Needed: a small platform for a 75 g action camera on a hexacopter, 1,500 a year, as cheap and light as is practical.

It floats above the deck on four rubber mounts. From their common centre these stand at x = ±21 and y = ±19 mm. Each buttons into a 6.5 mm hole in 1.5 mm sheet and has a flange 10 mm across on top, which must lie flat.

The camera stands in the middle, held by two straps up to 12 mm wide that run fore and aft over it, side by side. Colleges own several cameras, so the straps must be easy to thread and change.

A 5 g landing puts 3.7 N on the platform. Nothing limits it overhead.

The mounts fix the thickness at 1.5 mm. With under 4 N to carry, phenolic laminate is strong enough and cheap, and a router cuts the whole plate in one set-up.

Four 6.5 mm seats take the mounts. The edge runs far enough outside them for the 10 mm flanges to lie wholly on the sheet.

The straps pass through four slots, 14.5 x 2.2 mm, which leaves a 12 mm strap room to be threaded. The slots are 27 mm apart fore and aft and 25 mm apart across. Their outer edges are at x = 14.6 mm and the flanges begin at 16 mm, so a strap does not rub on the rubber.

A 13.5 mm hole in the middle and a shallow bay in the front and rear edges take out material between the fixings. All inside corners are rounded for the cutter.

The model, in CadQuery:

```python
"""Camera plate."""

import cadquery as cq

PLATE_T = 1.5
DAMPER_PITCH = (42, 38)
CAMERA_RIM = [(-19.5, 7, 14), (-28, 15.5, 5), (-27, 26, 6), (-10, 28.5, 1.5), (-8.5, 26.5, 1.5), (8.5, 26.5, 1.5), (10, 28.5, 1.5), (36, 26, 5), (37, 20, 3), (28.5, 10, 16)]
CAMERA_HOLE = 13.5
CAMERA_SLOT, CAMERA_SLOT_PITCH = (14.5, 2.2), (27, 25)
DAMPER_SEAT = 6.5


def rounded_plate(half, thickness):
    """A plate that is symmetric about x, from the corners (x, y, radius) of its +y half."""
    corners = [*half, *[(x, -y, r) for x, y, r in reversed(half) if y]][::-1]
    body = cq.Workplane("XY").polyline([corner[:2] for corner in corners]).close().extrude(thickness)
    for x, y, r in corners:
        body = body.edges(cq.selectors.NearestToPointSelector((x, y, thickness / 2))).fillet(r)
    return body


openings = (
    cq.Workplane("XY")
    .circle(CAMERA_HOLE / 2)
    .rarray(*DAMPER_PITCH, 2, 2)
    .circle(DAMPER_SEAT / 2)
    .rarray(*CAMERA_SLOT_PITCH, 2, 2)
    .slot2D(*CAMERA_SLOT, angle=90)
    .extrude(PLATE_T)
)

result = rounded_plate(CAMERA_RIM, PLATE_T).cut(openings)
```
